- Crosses a robot's wrist and drives a strain wave reducer on one side from a belt pulley on the other. Positions are from the wrist's middle, positive toward the pulley.
- Ball bearing 6 × 13 × 5: from -50 to -45 mm. It takes the reducer's thrust, estimated at 89 N either way.
- Reducer input: bore 8 mm, from -39.5 to -27 mm, with a 3 mm keyway. Retaining compound bonds it to the shaft and passes on its thrust.
- Needle bearing without an inner ring, for 8 mm: from 51 to 59 mm. A seal lip follows, up to 62 mm.
- Pulley: bore 8 mm, from 63 to 75 mm, with a 3 mm keyway. A cover lies at 76 mm.
- Between the bearings the shaft passes through a 10 mm bore that turns separately.
- Torque 5.25 N m at peak; about 3,000 rpm.
- Yearly need: 300.

Needle rollers and a seal lip run straight on this shaft, so its surface must be hard and ground. Hardened 8 mm shafting is sold that way, and I leave most of it untouched. It also keeps 1 mm clear all round in the 10 mm bore.

The shaft is 125 mm long, from -50 to 75 mm, and ends 1 mm short of the cover. Only the last 5 mm is turned down, to a light press fit in the 6 mm bearing. The shoulder there passes thrust one way, and the press fit the other.

Two seats for 3 × 10 mm keys are milled 1.8 mm deep, under the reducer's input and under the pulley. Counting only the 6.2 mm core that remains, 5.25 N m gives 112 MPa of shear, which hardened steel carries easily.

The part in build123d (millimetres):

```python
"""A5 input shaft."""

import math
from typing import NamedTuple
from build123d import *

WAYS = {"+X": (1, 0, 0), "-X": (-1, 0, 0), "+Y": (0, 1, 0), "-Y": (0, -1, 0), "+Z": (0, 0, 1), "-Z": (0, 0, -1)}
PITCH = {3: 0.5, 4: 0.7, 5: 0.8, 6: 1, 8: 1.25, 10: 1.5, 12: 1.75, 20: 2.5}  # ISO 261
LEAD_IN = 0.5
PLAY = 0.04  # comes off a spigot or shaft that slips into its bore
SNUG = 0.008
CUT = Mode.SUBTRACT


def facing(way, x=0, y=0, z=0, across=None):
    """The plane through a point that looks along an axis."""
    return Plane((x, y, z), WAYS[across or ("+Z" if "X" in way else "+X")], WAYS[way])


def polar(radius, angle):
    return radius * math.cos(math.radians(angle)), radius * math.sin(math.radians(angle))


def circle_of(count, diameter, start=0):
    return [polar(diameter / 2, start + 360 * k / count) for k in range(count)]


class Bolts(NamedTuple):
    """A pattern of cap screws on a joint face, which looks toward their heads."""
    points: list
    m: int
    grip: float
    length: float
    plane: Plane = Plane.XY
    fine: float = 0

    def on(self, plane):
        return self._replace(plane=plane)

    @property
    def pitch(self):
        return self.fine or PITCH[self.m]

    @property
    def depth(self):
        return math.ceil(self.length - self.grip + 2 * self.pitch)


class Round(NamedTuple):
    """A turned shape: its steps outside and inside as (diameter, z at which the step ends), from z = start upward."""
    start: float
    outside: tuple
    inside: tuple = ()

    @property
    def end(self):
        return self.outside[-1][1]


class Key(NamedTuple):
    """A square parallel key to DIN 6885 A, and the depths of its seat and keyway."""
    width: float
    length: float
    in_shaft: float
    in_hub: float


class Motor(NamedTuple):
    """z = 0 is the flange's face; the shaft points up. Sockets stand on the +y side, at (x, z)."""
    side: float
    length: float
    spigot: float
    shaft: float
    shaft_length: float
    bolts: Bolts
    sockets: list
    socket_way: str
    plug: int


WRIST_MOTOR = Motor(72, 148, 60, 14, 30, Bolts(circle_of(4, 75, 45), 5, 8, 16), [(-14, -128), (14, -128)], "+Z", 17)
FLAT = 0.5  # depth of the flats that drive the wave generators
KEY, MOTOR_KEY = Key(3, 10, 1.8, 1.4), Key(5, 12, 3, 2.3)
SPLINE_TEETH, SPLINE_MODULE, SPLINE_ANGLE, SPLINE_SHIFT = {15: 28, 17: 32, 25: 48}, 0.5, 20, 0.8
SPLINE_DEPTH, SPLINE_RELIEF = 1.25 * SPLINE_MODULE, (0.7, 6)  # relief: depth, width


def key_for(diameter):
    """None on the splined sizes."""
    return {8: KEY, WRIST_MOTOR.shaft: MOTOR_KEY}.get(diameter)


PULLEY_WIDTH = 12
PULLEY_SCREW_Z = PULLEY_WIDTH / 2
A5_SEAT = facing("+Y", y=31)
OUTER_BELT = 63
A6_SHAFT_D = 8
A5_SHAFT = Round(-50, ((6 + SNUG, -45), (8, OUTER_BELT + PULLEY_WIDTH)))
A5_SHAFT_KEYS = [(A6_SHAFT_D, OUTER_BELT + PULLEY_SCREW_Z), (A6_SHAFT_D, -A5_SEAT.origin.Y - 2)]  # for the pulley, for the wave generator


def outline(points, plane=Plane.XY):
    """A closed outline; a third number rounds that corner."""
    with BuildSketch(plane) as sketch:
        Polygon(*[p[:2] for p in points], align=None)
        for x, y, radius in (p for p in points if len(p) == 3):
            fillet(sketch.vertices().sort_by_distance((x, y, 0))[0], radius)
    return sketch.sketch


def rounded_plate(plane, width, height, radius=0):
    with BuildSketch(plane) as sketch:
        RectangleRounded(width, height, radius) if radius else Rectangle(width, height)
    return sketch.sketch


def turned(plane, points, mode=Mode.ADD):
    """Revolves (radius, height) points about the plane's normal."""
    revolve(outline(points, Plane(plane.origin, plane.x_dir, -plane.y_dir)), Axis(plane.origin, plane.z_dir), mode=mode)


def slab(plane, width, height, low, high, radius=0, mode=Mode.ADD, taper=0):
    extrude(rounded_plate(plane.offset(low), width, height, radius), high - low, taper=taper, mode=mode)


def radial(z, radius, way="+X"):
    return facing(way, *(radius * Vector(WAYS[way]) + Vector(0, 0, z)))


def stepped(start, steps, side, lead=LEAD_IN):
    """The (radius, z) line of steps, with a lead-in on each corner that stands out. side: 1 outside, -1 in a bore."""
    line, low = [], start
    for k, (diameter, high) in enumerate(steps):
        r = diameter / 2
        before, after = (min(side * (diameter - steps[j][0]) / 2, lead) if 0 <= j < len(steps) else lead for j in (k - 1, k + 1))
        line += [(r - side * before, low), (r, low + lead)] if before > 0 else [(r, low)]
        line += [(r, high - lead), (r - side * after, high)] if after > 0 else [(r, high)]
        low = high
    return [point for k, point in enumerate(line) if k == 0 or math.dist(point, line[k - 1]) > 1e-6]


def bore_line(shape):
    line = stepped(shape.start, shape.inside, -1)
    if shape.inside and shape.inside[-1][1] < shape.end:
        diameter, floor = shape.inside[-1]
        line[-2:] = [(diameter / 2, floor), (0, floor), (0, shape.end)]
    elif shape.inside and not shape.inside[0][0]:  # blind from above
        line[:4] = [(0, shape.start), (0, shape.inside[0][1])]
    return line or [(0, shape.start), (0, shape.end)]


def lathe_body(shape):
    turned(Plane.XY, stepped(shape.start, shape.outside, 1) + bore_line(shape)[::-1])


def key_shape(plane, key, mode=Mode.ADD):
    with BuildSketch(plane) as sketch:
        SlotOverall(key.length, key.width)
    extrude(sketch.sketch, key.width, mode=mode)


def key_floor(diameter, z):
    return radial(z, diameter / 2 - key_for(diameter).in_shaft)


def keyseats(keys):
    for diameter, z in keys:
        key_shape(key_floor(diameter, z), key_for(diameter), CUT)


def spline_outline(size, root, tip, play=0):
    """The shaft's teeth between two radii, with a gap on +x; play widens them, for a hub. The flanks are drawn as chords"""
    teeth, pressure = SPLINE_TEETH[size], math.radians(SPLINE_ANGLE)
    pitch = SPLINE_MODULE * teeth / 2
    involute = lambda r: math.tan(a := math.acos(pitch * math.cos(pressure) / r)) - a
    half = lambda r: math.degrees((math.pi / 2 + 2 * SPLINE_SHIFT * math.tan(pressure)) / teeth + involute(pitch) - involute(r) + play / size)
    return [polar(r, 360 * (k + 0.5) / teeth + side * half(r)) for k in range(teeth) for side, r in ((-1, root), (-1, tip), (1, tip), (1, root))]


def spline_reliefs(shape, spans):
    """The grooves that the hob runs out into, where a spline ends inside a seat: diameter, from, to."""
    steps = [shape.start, *(z for _, z in shape.outside)]
    return [(size - 2 * SPLINE_RELIEF[0], *sorted((z, z + way * SPLINE_RELIEF[1]))) for size, *ends in spans for z, way in zip(ends, (-1, 1)) if z not in steps]


def splines(spans):
    for size, low, high in spans:
        with BuildSketch(Plane.XY.offset(low)) as gaps:
            Circle(size)
            Polygon(*spline_outline(size, size / 2 - SPLINE_DEPTH, size / 2 + PLAY), align=None, mode=CUT)
        extrude(gaps.sketch, high - low, mode=CUT)


def shaft_grooves(grooves):
    for bottom, low, high in grooves:
        turned(Plane.XY, [(bottom / 2, low), (bottom, low), (bottom, high), (bottom / 2, high)], CUT)


def flats(diameter, spans):
    for low, high in spans:
        slab(facing("+Z", diameter - FLAT), diameter, diameter, low, high, mode=CUT)


shape = A5_SHAFT
spans = ()
keys = A5_SHAFT_KEYS
drive = None
grooves = ()

with BuildPart() as shaft:
    lathe_body(shape)
    shaft_grooves([*grooves, *spline_reliefs(shape, spans)])
    splines(spans)
    keyseats(keys)
    if drive:
        flats(A6_SHAFT_D, [drive])

result = shaft.part
```
